A liquid-handling robot picks up this single-use tip, senses liquid electrically through it, draws 1000 µL and throws it away. Heights run down from the tip's top face.

- Robot mandrel, entering from the top: metal cone, 5.26 mm across its end, widening 0.07 mm on diameter per mm for 10 mm; up to 0.4 mm off axis; pushes with 10 to 30 N, by force and not position. The joint must be airtight and conduct.
- Ejector sleeve, on the top face: 6.4 mm inside, 7.7 mm outside, 40 N at most.
- Tray: 6.7 mm holes at 9 mm pitch, carrying the tip and the pick-up push.
- At least 8 mm of air between 1000 µL and the mandrel.
- Lowest 15 mm enters a 4 mm hole; length 110 mm at most.
- Mandrel to point: 30 kΩ at most.
- Water, buffers, ethanol; 4 to 40 °C.
- Moulded bores of this size scatter by ±0.05 mm.
- 20 million a year.

Bore scatter decides the socket. A shoulder would fix the depth but let the press vary from loose to overstressed, so the socket is a plain taper, 5.75 to 5.26 mm, and the push sets the grip. A ring 0.02 mm proud, 6.5 mm down, seals and makes contact. It lies 0.5 mm below the rib ends, where the wall is even.

Six ribs form the ledge in the tray. Each overlaps the hole by 0.45 mm, so 30 N presses at 14 MPa with the tip centred, without the thick wall of a solid collar.

A plain cone 110 mm long would hold only about 650 µL below the mandrel and its 8 mm of air, so a near-cylindrical barrel sits above a 28 mm cone, which is 3.46 mm across at 15 mm up.

The material is medical polypropylene filled with conductive carbon black, giving about 4.5 kΩ from ring to point. It is injection moulded over one core. The bore's 0.5° draft releases the core and thickens the barrel's wall from 0.42 to 0.70 mm towards the cone.

The model, in build123d:

```python
"""Tip. Z runs up from the point, at 0, to the top face, at LENGTH."""

from math import radians, tan
from build123d import *

LENGTH = 97
DRAFT = 0.6  # degrees, on rim, collar and ribs
RIM_D, RIM_H = 7.7, 1
COLLAR_D, COLLAR_H = 6.6, 6
RIBS, RIB_W = 6, 0.9  # evenly spaced
STEP_H = 0.3  # the slope from collar to neck
NECK_D, NECK_H = 6.3, 10
BARREL_TOP_D, BARREL_END_D = 5.95, 5.6
CONE_H, POINT_D = 28, 1
KNEE_R = 10  # blend of barrel and cone
MOUTH_D, MOUTH_H = 6.4, 0.8  # lead-in for the mandrel
SOCKET_D, SOCKET_H = 5.75, 7  # under the lead-in; a cone with no stop, so that the mandrel goes in until it is tight
TAPER = 0.07  # a mm on the diameter, of socket and mandrel
RING_DEPTH, RING_H, RING_R = 6.5, 0.02, 1  # sealing ring, proud of the socket in the plain wall below the ribs
BORE_D = SOCKET_D - TAPER * SOCKET_H
RING_D = SOCKET_D - TAPER * (RING_DEPTH - MOUTH_H) - 2 * RING_H
BORE_DRAFT = 0.5  # degrees, from socket to cone
ORIFICE_D = 0.5
RIM_Z = LENGTH - RIM_H
SOCKET_Z = LENGTH - MOUTH_H - SOCKET_H
COLLAR_Z = LENGTH - COLLAR_H
RING_Z = LENGTH - RING_DEPTH
NECK_Z = COLLAR_Z - NECK_H
SLOPE = tan(radians(DRAFT))


def turned(outline):
    """A round solid from its (r, z) points, lowest first, blended where barrel and cone meet."""
    with BuildPart() as solid:
        with BuildSketch(Plane.XZ) as section:
            Polygon((0, LENGTH), (0, 0), *outline, align=None)
            fillet(section.vertices().filter_by_position(Axis.Y, CONE_H, CONE_H), KNEE_R)
        revolve(axis=Axis.Z)
    return solid.part


def make_bore():
    """The passage from orifice to mouth. One core forms it; the low, round sealing ring strips off it."""
    passage = turned([
        (ORIFICE_D / 2, 0),
        (BORE_D / 2 - tan(radians(BORE_DRAFT)) * (SOCKET_Z - CONE_H), CONE_H),
        (BORE_D / 2, SOCKET_Z),
        (SOCKET_D / 2, LENGTH - MOUTH_H),
        (MOUTH_D / 2, LENGTH),
    ])
    with BuildPart() as bore:
        add(passage)
        with Locations((0, 0, RING_Z)):
            Torus(RING_D / 2 + RING_R, RING_R, mode=Mode.SUBTRACT)
    return bore.part


def make_outside():
    """Cone, barrel, neck, collar and rim, with the ribs; all narrow away from the rim's lower edge."""
    body = turned([
        (POINT_D / 2, 0),
        (BARREL_END_D / 2, CONE_H),
        (BARREL_TOP_D / 2, NECK_Z),
        (NECK_D / 2, COLLAR_Z),
        (COLLAR_D / 2 - SLOPE * (COLLAR_H - RIM_H - STEP_H), COLLAR_Z + STEP_H),
        (COLLAR_D / 2, RIM_Z),
        (RIM_D / 2, RIM_Z),
        (RIM_D / 2 - SLOPE * RIM_H, LENGTH),
    ])
    rib_h = COLLAR_H - RIM_H
    with BuildPart() as rib:
        with BuildSketch(Plane.YZ):
            with Locations((0, RIM_Z - rib_h / 2)):
                Trapezoid(RIB_W, rib_h, 90 - DRAFT, rotation=180)
        extrude(amount=RIM_D)
        # The crest is round, and flush with the rim
        Cone(RIM_D / 2 - SLOPE * RIM_Z, RIM_D / 2, RIM_Z, align=(Align.CENTER, Align.CENTER, Align.MIN), mode=Mode.INTERSECT)
    with BuildPart() as outside:
        add(body)
        with PolarLocations(0, RIBS):
            add(rib.part)
    return outside.part


with BuildPart() as tip:
    add(make_outside())
    add(make_bore(), mode=Mode.SUBTRACT)

result = tip.part
```
